Four posts hold the waist plate of a tabletop robot above its floor plate, and so carry its trunk, arms and head. The plates are 100 mm apart, face to face. Each has a 4.5 mm hole on the post's axis; the screws are M4 × 10 and pass through 4 mm of steel below and 2.5 mm of aluminium above. The posts stand at x ±36 and at y 20 and 54.

A battery drawer slides past with its side 5.2 mm from the post's axis. The two rear posts, at y 54, are also its stop: when it is home, a slanted wing on each side of it stands 4.25 mm from the post's axis, just above the floor plate. If someone snatches the robot up by one arm, the worst post is pulled with about 95 N. All four must be equally long, or the trunk leans. We need 160 a year, for dry indoor use.

The drawer's side allows a little over 10 mm of diameter, but its wings only 8.5 mm. An 8 mm bar fits, with 1.2 mm to spare at the side and 0.25 mm at the wings. It leaves 2 mm of metal round an M4 thread. At the threaded end the section is 38 mm², so 95 N gives under 3 MPa; the thread sets the size, not the load.

I part the posts from bright 6061 bar, and face, drill and tap each end. Facing sets the 100 mm length, which keeps the two plates parallel.

The screws enter by 6 mm below and 7.5 mm above. The thread is 10 mm deep in a 13 mm hole, so neither screw reaches its end. The rims have 0.5 mm chamfers. The bar needs no coating indoors.

The model, in build123d:

```python
"""Standoff. Tapped M4 at both ends."""

from build123d import *

STANDOFF_D, STANDOFF_L, STANDOFF_EDGE, STANDOFF_THREAD, STANDOFF_DRILL = 8, 100, 0.5, 10, 13
ADD = Mode.ADD
CUT = Mode.SUBTRACT
HERE = Location()


def several(places):
    return places if isinstance(places, list) else [places]


def rod(places, d, z0, z1, mode=ADD):
    """A boss or a hole along z of each place."""
    add([Solid.make_cylinder(d / 2, z1 - z0, Plane.XY.offset(z0)).moved(p) for p in several(places)], mode=mode)


def turned(places, outline, mode=ADD):
    """The outline of (r, z) revolved about z of each place."""
    shape = Solid.revolve(Face(Wire.make_polygon([(r, 0, z) for r, z in outline])), 360, Axis.Z)
    add([shape.moved(p) for p in several(places)], mode=mode)


with BuildPart() as post:
    rod(HERE, STANDOFF_D, 0, STANDOFF_L)
    chamfer(post.edges().filter_by(GeomType.CIRCLE), STANDOFF_EDGE)
    # M4
    turned([HERE, Pos(0, 0, STANDOFF_L) * Rot(180, 0, 0)], [(0, 0), (2, 0), (2, STANDOFF_THREAD), (1.65, STANDOFF_THREAD), (1.65, STANDOFF_DRILL), (0, STANDOFF_DRILL + 1)], CUT)

result = post.part
```
